Middle shaft of a two-stage gear drive in a paint sprayer. It turns at 1,130 rpm and carries 11 N·m at each peak of the pump's load. Distances are along its axis from the rear boss face, forward positive.

- The front boss face is at 38.4 mm. A 14 x 26 x 1 mm thrust washer lies on each face.
- Drawn-cup needle bearings without inner rings, for a 14 mm shaft: -12.5 to -0.5 mm and 38.9 to 50.9 mm. The bores end at -14 and 53.4 mm.
- Driven by a wheel with a 16 mm bore, from 1 to 15 mm, on a 5 x 5 x 12 mm parallel key that stands 2 mm out of the shaft.
- Drives a gear of 56 teeth, module 1.5, from 17 to 37 mm, at 54.75 mm centre distance.
- Grease, closed case. 4,000 a year.

The centre distance fixes the output pinion at 2 x 54.75/1.5 - 56 = 17 teeth. Its root diameter is 21.75 mm. As a separate gear on a 16 mm seat with a 2.3 mm keyway, it would have only 0.6 mm of metal over the key, so I cut it in one piece with the shaft.

The needles run directly on the journals, which must therefore be hard. The shaft is 16MnCr5: turned, key seat milled, hobbed, case hardened and ground.

The pinion is 22 mm wide, from 15 to 37 mm, and covers the whole mating gear. The diameters beside it, 16 and 14 mm, lie below its root, so the hob runs out freely. The key seat is 3 mm deep.

Shoulders at 1 and 37 mm face the thrust washers and leave 0.4 mm of end play. The 63 mm shaft stops about 2 mm short of both bore floors, with chamfered ends to enter the needles.

The part in CadQuery (millimetres):

```python
"""Countershaft. z runs forward along its axis, and the rear boss face lies at z = 32."""

from math import acos, cos, pi, radians, sin, tan
import cadquery as cq


class Gear:
    def __init__(self, module, teeth, z0, z1):
        self.module, self.teeth, self.z0, self.z1 = module, teeth, z0, z1


class Key:  # DIN 6885: middle, shaft diameter, depth in shaft
    def __init__(self, w, length, z, seat, sunk):
        self.w, self.length, self.z, self.seat, self.sunk = w, length, z, seat, sunk


PINION = Gear(1.5, 17, 47, 69)
BACKLASH = 0.1
WHEEL_KEY = Key(5, 12, 40, 16, 3)
COUNTERSHAFT = [(0, 20), (13, 20), (14, 20.5), (14, 33), (WHEEL_KEY.seat, 33), (WHEEL_KEY.seat, PINION.z0), (28.5, PINION.z0),
                (28.5, PINION.z1), (14, PINION.z1), (14, 82.5), (13, 83), (0, 83)]


def spun(profile):
    """A round body from (diameter, z) corners."""
    return cq.Workplane("XZ").polyline([(d / 2, z) for d, z in profile]).close().revolve(360, (0, 0, 0), (0, 1, 0))


def teeth(gear):
    """Involute teeth of 20 degrees, the first along x."""
    pitch = gear.module * gear.teeth / 2
    base, root, tip = pitch * cos(radians(20)), pitch - 1.25 * gear.module, pitch + gear.module
    involute = lambda r: tan(acos(min(base / r, 1))) - acos(min(base / r, 1))
    half = lambda r: (pi * gear.module - BACKLASH) / 4 / pitch + involute(pitch) - involute(r)
    point = lambda r, a: (r * cos(a), r * sin(a))
    low, step = max(base, root + 0.4 * gear.module), 2 * pi / gear.teeth
    mid = (low + tip) / 2
    foot, ease = half(low) + 0.2 * gear.module / root, root + 0.2 * gear.module
    outline = cq.Workplane("XY", origin=(0, 0, gear.z0)).moveTo(*point(low, -half(low)))
    for k in range(gear.teeth):
        a = k * step
        outline = (
            outline.threePointArc(point(mid, a - half(mid)), point(tip, a - half(tip)))
            .lineTo(*point(tip, a + half(tip)))
            .threePointArc(point(mid, a + half(mid)), point(low, a + half(low)))
            .lineTo(*point(ease, a + half(low)))
            .lineTo(*point(root, a + foot))
            .lineTo(*point(root, a + step - foot))
            .lineTo(*point(ease, a + step - half(low)))
            .lineTo(*point(low, a + step - half(low)))
        )
    return outline.close().extrude(gear.z1 - gear.z0)


def make_key(key):
    return (
        cq.Workplane("YZ", origin=(key.seat / 2 - key.sunk, 0, key.z))
        .slot2D(key.length, key.w, 90)
        .extrude(min(key.w, 7))
    )


result = (
    spun([(min(d, 20), z) for d, z in COUNTERSHAFT])
    .union(teeth(PINION))
    .cut(make_key(WHEEL_KEY))
)
```
